- Bulkhead behind the fuel tank in a cargo drone's pod. It also carries the rear wing attachment.
- Datum: pod centreline (x = 0) and the mid-plane of the side rails (z = 0).
- Hull inside: half width about 157 mm at z = 0, belly at about z = -155. The rails are 20 mm wide and 6 mm thick, against the hull.
- Wing underside: flat at z = 165. A metal wing beam bears on the rear face, with four 5 mm bolts at x = ±42 and ±68, z = 139.
- Tank floor in front: top at z = -126, 28 mm tenons at x = ±60. Shelf behind: top at z = -84, tenons at x = ±22. Both are 6 mm thick.
- Foam tank pads on the front face: x = ±93 to ±113, z = -68 to 102.
- Tank fittings at x = -40, 0 and 40, z = 91, need hose access from behind. A cable loom passes each side at x = ±141, z = 18.
- Worst bolt load: about 1.7 kN, in a one-sided 2 g landing.
- Quantity: 60 a year.

The frame is flat, with many slots that must line up, so I laser-cut it from 6 mm plywood and varnish it. Plywood bonds well to the hull and floors, and the slots locate them during assembly.

The wing bolts set the thickness. At 1.7 kN, a 5 mm bolt in 6 mm of wood bears at 57 MPa. I take 66 MPa as the limit, so the margin is small and needs a test. The bolts sit 25.5 mm below the top edge, which is cut flat 0.5 mm under the wing.

A 170 x 164 mm window gives access to the tank fittings. Its half width of 85 mm leaves 8 mm of wood before each foam pad. It stops 27 mm below the bolt holes, and its 40 mm corner radii avoid sharp notches.

The floor slots and rail notches have 0.3 mm of room for adhesive across the 6 mm sheet. Each loom gets its own 14 mm hole.

CAD program (build123d, mm):

```python
"""Rear frame. Here z is measured from the ground: the mid-plane of the side rails is z = 444. The front face lies on y = 0, and y runs aft."""

import math
from bisect import bisect
from functools import cache
from build123d import *

SKIN, POD_WALL = 1, 1.5
BOND = 0.1  # glue line
GAP = 0.5  # between the wing's underside and the frame's top edge
DRAFT = 2
PLY = 6
FIT = 0.3
WING_Z, INCIDENCE, CHORD = 630, 2, 590
WING_BOTTOM = WING_Z - CHORD * math.sin(math.radians(INCIDENCE))
SADDLE_X = 55
POD_MID = 444
POD = ((-1100, 0, 444, 444, 2.2), (-1084, 46, 393, 497, 2.3), (-1040, 93, 351, 545, 2.4), (-950, 146, 313, 598, 2.4),
       (-800, 188, 283, 652, 2.4), (-600, 198, 266, 682, 2.4), (-350, 190, 262, 686, 2.4), (-50, 178, 262, 684, 2.4),
       (200, 170, 262, 669, 2.4), (470, 158, 290, 638, 2.7), (640, 134, 322, 623, 3.2))
HATCH_Y = -40
FRAME_Y = (-960, -446, 126, 446, 631)
FIREWALL_T = 8
FLOOR_Z = (360, 318, 318, 360)  # tops of the battery, cargo and tank floors and the rear shelf
TENON_W, TENON_X, STRINGER_W = 28, (22, 60), 20
LOOM_X, LOOM_Z = 141, 462
SEAL_W = 4
SEAL_T = 4
GROMMET_AT, GROMMET_D = ((88, 500), (-88, 500)), 14  # potted with fire sealant round their leads
BEAM_BOLT_PITCH = 26
BEAM_BOLT_DROP = 26
BEAM_BOLT_X = [x + s * BEAM_BOLT_PITCH / 2 for x in (-SADDLE_X, SADDLE_X) for s in (-1, 1)]  # a pair on each side, about SADDLE_X
PAD = (110, 56)
KEELSON_X = PAD[0] / 2 + BOND + PLY / 2
KEELSON_TENON = 20
KEELSON_TENON_Z = 293
FUEL_VALVE_AT = (-92, 415)
IGNITION_Z = 370
IGNITION_PITCH = 96
ENGINE_Z = 522
ISOLATOR_PITCH = (112, 96)


def sin(degrees):
    return math.sin(math.radians(degrees))


def cos(degrees):
    return math.cos(math.radians(degrees))


def tan(degrees):
    return math.tan(math.radians(degrees))


def grid(pitch, at=(0, 0)):
    return [(at[0] + i * pitch[0] / 2, at[1] + j * pitch[1] / 2) for i in (-1, 1) for j in (-1, 1)]


def crossing(function, a, b):
    """Where a function changes its sign between a and b."""
    first = function(a) > 0
    for _ in range(24):
        middle = (a + b) / 2
        a, b = (middle, b) if (function(middle) > 0) == first else (a, middle)
    return (a + b) / 2


def discs(*holes):
    """Round holes (u, v, diameter) as one sketch."""
    with BuildSketch() as sketch:
        for u, v, diameter in holes:
            with Locations((u, v)):
                Circle(diameter / 2)
    return sketch.sketch


@cache
def fairing_curves(rows):
    """Knots and slopes of curves through the rows that never overshoot; the knots crowd toward the nose, which rounds it."""
    knots = [math.sqrt(row[0] - rows[0][0]) for row in rows]
    rates = [[(v - u) / (q - p) for u, v in zip(a, b)] for a, b, p, q in zip(rows, rows[1:], knots, knots[1:])]
    return knots, [rates[0], *([2 * p * q / (p + q) if p * q > 0 else 0 for p, q in zip(a, b)] for a, b in zip(rates, rates[1:])), rates[-1]]


def station(rows, y):
    """Half width, bottom, top and fullness at y."""
    knots, slopes = fairing_curves(rows)
    u = math.sqrt(max(y - rows[0][0], 0))
    k = min(bisect(knots, u), len(knots) - 1) - 1
    h = knots[k + 1] - knots[k]
    t = (u - knots[k]) / h
    return [(1 + 2 * t) * (1 - t) ** 2 * a + t * (1 - t) ** 2 * h * p + t * t * (3 - 2 * t) * b + t * t * (t - 1) * h * q
            for a, b, p, q in zip(rows[k], rows[k + 1], slopes[k], slopes[k + 1])][1:]


def outside(rows, side, y, turn):
    """A point of a half shell; turn runs from 0 to 180, rim to rim. The pod parts level, a boom upright."""
    half, low, high, n = station(rows, y)
    reach = (abs(cos(turn)) ** n + abs(sin(turn)) ** n) ** (-1 / n)
    u, v = cos(turn) * reach, sin(turn) * reach
    if rows is POD:
        rise = v * (high - POD_MID if side > 0 else POD_MID - low)
        return Vector((half - rise * tan(DRAFT)) * u, y, POD_MID + side * rise)
    return Vector(side * half * v, y, (low + high) / 2 + ((high - low) / 2 - half * v * tan(DRAFT)) * u)


def outward(rows, side, y, turn):
    here = outside(rows, side, y, turn)
    across = outside(rows, side, y, turn + 0.05) - here if turn % 180 else pull_of(rows, side) * cos(turn)
    return (outside(rows, side, y + 0.01, turn) - here).normalized().cross(across.normalized()).normalized() * (side if rows is POD else -side)


def surface(rows, side, y, turn, wall=0):
    """The point at y that lies wall under the outside, measured square to it."""
    source, spot = y, outside(rows, side, y, turn)
    for _ in range(3 if wall else 0):
        normal = outward(rows, side, source, turn)
        spot, source = outside(rows, side, source, turn) - normal * wall, y + wall * normal.Y
    return Vector(spot.X, y, spot.Z)


def arch(rows, side, y, wall=0):
    return [surface(rows, side, y, 7.5 * k, wall) for k in range(25)]


def curve(points):
    return Edge.make_spline(points, parameters=list(range(len(points))))


def pull_of(rows, side):
    return Vector(0, 0, side) if rows is POD else Vector(side, 0, 0)


def pod_turn(y, z, wall=0):
    """The half and the turn at which the pod's left side passes the height z."""
    side = 1 if z > POD_MID else -1
    return side, y, crossing(lambda turn: surface(POD, side, y, turn, wall).Z - z, 0, 90)


def pod_half_width(y, z, wall=0):
    return surface(POD, *pod_turn(y, z, wall), wall).X


def inner_outline(rows, y0, y1):
    """The outline (x, z) of a frame that fits inside the shells from y0 to y1."""
    wall = (POD_WALL if rows is POD else SKIN) + BOND
    middle = Vector(0, POD_MID if rows is POD else sum(station(rows, y0)[1:3]) / 2)
    halves = [[min((Vector(p.X, p.Z) for p in pair), key=lambda p: (p - middle).length)
               for pair in zip(arch(rows, side, y0, wall), arch(rows, side, y1, wall))] for side in (1, -1)]
    ends = [(halves[0][k] + halves[1][k]) / 2 for k in (0, -1)]
    return Face(Wire([curve([ends[0], *half[1:-1], ends[1]]) for half in halves]))


def frame_faces(k):
    return FRAME_Y[k], FRAME_Y[k] + (FIREWALL_T if k == 4 else PLY)


def stringer_edge(y):
    return pod_half_width(y, POD_MID - PLY / 2, POD_WALL + BOND)


def ignition_spots():
    return [(s * IGNITION_PITCH / 2, IGNITION_Z) for s in (-1, 1)]


def firewall_openings():
    """Each is filled: by a screw, a grommet or the fuel valve."""
    return discs(*((*at, 6.6) for at in grid(ISOLATOR_PITCH, (0, ENGINE_Z))), *((*at, GROMMET_D) for at in GROMMET_AT),
                 *((*at, 5.5) for at in ignition_spots()), (*FUEL_VALVE_AT, 12.5))


k = 3
window = (472, 170, 164)

front, rear = frame_faces(k)
with BuildPart() as frame:
    with BuildSketch(Plane.XZ):
        add(inner_outline(POD, front, rear))
        mortises = [(s * x, FLOOR_Z[floor] - PLY / 2) for floor, x in zip((k, k - 1), TENON_X) if 0 <= floor < 4 for s in (1, -1)]
        with Locations(*mortises):
            Rectangle(TENON_W + FIT, PLY + FIT, mode=Mode.SUBTRACT)
        if k < 4:
            inner = min(map(stringer_edge, (front, rear))) - STRINGER_W - BOND / 2
            with Locations((inner + STRINGER_W, POD_MID), (-inner - STRINGER_W, POD_MID)):
                Rectangle(2 * STRINGER_W, PLY + FIT, mode=Mode.SUBTRACT)
            if front < HATCH_Y:  # the hatch's seal passes here
                with Locations(*((s * (inner + 2 * STRINGER_W - SEAL_W), POD_MID + SEAL_T) for s in (1, -1))):
                    Rectangle(2 * STRINGER_W, PLY + FIT, mode=Mode.SUBTRACT)
            with Locations((0, window[0])):
                RectangleRounded(*window[1:], 40, mode=Mode.SUBTRACT)
        else:
            add(firewall_openings(), mode=Mode.SUBTRACT)
        if k in (1, 2):
            with Locations((KEELSON_X, KEELSON_TENON_Z), (-KEELSON_X, KEELSON_TENON_Z)):
                Rectangle(PLY + FIT, KEELSON_TENON + FIT, mode=Mode.SUBTRACT)
        if k in (2, 3):
            with Locations((0, WING_BOTTOM - GAP)):
                Rectangle(400, 100, align=(Align.CENTER, Align.MIN), mode=Mode.SUBTRACT)
            add(discs(*((x, WING_BOTTOM - BEAM_BOLT_DROP, 5.5) for x in BEAM_BOLT_X), (LOOM_X, LOOM_Z, 14), (-LOOM_X, LOOM_Z, 14)), mode=Mode.SUBTRACT)
    extrude(amount=rear - front, dir=(0, 1, 0))

result = frame.part
```
